Please design the piece that keeps a strapped-on battery from sliding on a quadcopter's top plate. Pack and load weigh up to 4 kg; straps hold them down, so this part only has to grip.

From the plate's centre, in mm with y aft, the plate's half width is 14.3 from y = -30 to 24, 16 from 30 to 40, then narrows to 12 at 64 and stays so to 80. It has a window with corners at (0, 40), (±8, 44.5), (±4, 69) and (0, 73), which should stay open. Screw heads, 5.7 mm wide and 1.65 mm high, stand at (±9.6, ±36), and the pack must not rest on them. The part stays outdoors in sun and dust. 3,000 a year.

Grip and weather point to EPDM rubber. At 2 mm it stands 0.35 mm above the screw heads, so the pack lies on rubber and not on steel. It is cut from self-adhesive strip in one stroke of a steel-rule die, which means one thickness and no features in height.

The outline follows the plate's edge: 13.5 mm to each side along the middle and 15.8 mm at the widest. The front edge is a V that passes behind the two forward screw heads. The two rear heads sit in 6.2 mm holes. Behind them the pad splits into two legs, one on each side of the plate's window, and ends at y = 66.

Ten triangular openings lighten it. Their corners have a 0.6 mm radius, so the die has no sharp points there from which the rubber could tear.

CAD program (FreeCAD, mm):

```python
"""Battery pad."""

import math
import FreeCAD as App
import Part
from FreeCAD import Vector

PAD_T = 2
MID_POST = (9.6, 36)


def rounded(corners):
    """A polygon of (x, y, corner radius)."""
    points, bends = [Vector(x, y, 0) for x, y, _ in corners], []
    for k, (p, (_, _, radius)) in enumerate(zip(points, corners)):
        back, on = (points[k - 1] - p).normalize(), (points[(k + 1) % len(points)] - p).normalize()
        half_angle = back.getAngle(on) / 2
        leg = radius / math.tan(half_angle)
        middle = p + (back + on).normalize() * (radius / math.sin(half_angle) - radius)
        bends.append((p + back * leg, middle, p + on * leg))
    edges = []
    for k, (start, middle, end) in enumerate(bends):
        edges.append(Part.LineSegment(bends[k - 1][2], start).toShape())
        edges.append(Part.Arc(start, middle, end).toShape())
    return Part.Face(Part.Wire(edges))


def both_sides(half):
    """The corners of one side, and their mirror images in x."""
    return half + [(-x, y, r) for x, y, r in reversed(half) if x]


def pair(x, y):
    return [(-x, y), (x, y)]


half = [(0, -21, 1), (13.5, -33, 1), (13.5, 25, 6), (15.8, 32, 6), (15.8, 40, 6), (11.8, 66, 1.5), (7, 66, 1.5), (9.6, 44, 2), (0, 38.5, 2)]
holes = [[(1.5, 36), (1.5, 19), (8, 27)], [(10.4, 24.5), (10.4, 4.5), (2.4, 14.8)], [(1.5, 10.8), (1.5, -1.5), (9.6, 0.4)],
         [(10.6, -2.6), (1.5, -4.7), (1.5, -12.8)], [(10.4, -7.2), (10.4, -26), (1.8, -17)]]
pad = rounded(both_sides(half)).extrude(Vector(0, 0, PAD_T))
cutters = []
for side in (1, -1):
    for hole in holes:
        cutter = rounded([(side * x, y, 0.6) for x, y in hole]).extrude(Vector(0, 0, PAD_T + 2))
        cutters.append(cutter.translated(Vector(0, 0, -1)))
for x, y in pair(*MID_POST):
    cutters.append(Part.makeCylinder(3.1, PAD_T + 2, Vector(x, y, -1)))
pad = pad.cut(cutters)

result = pad
Part.show(result)
```
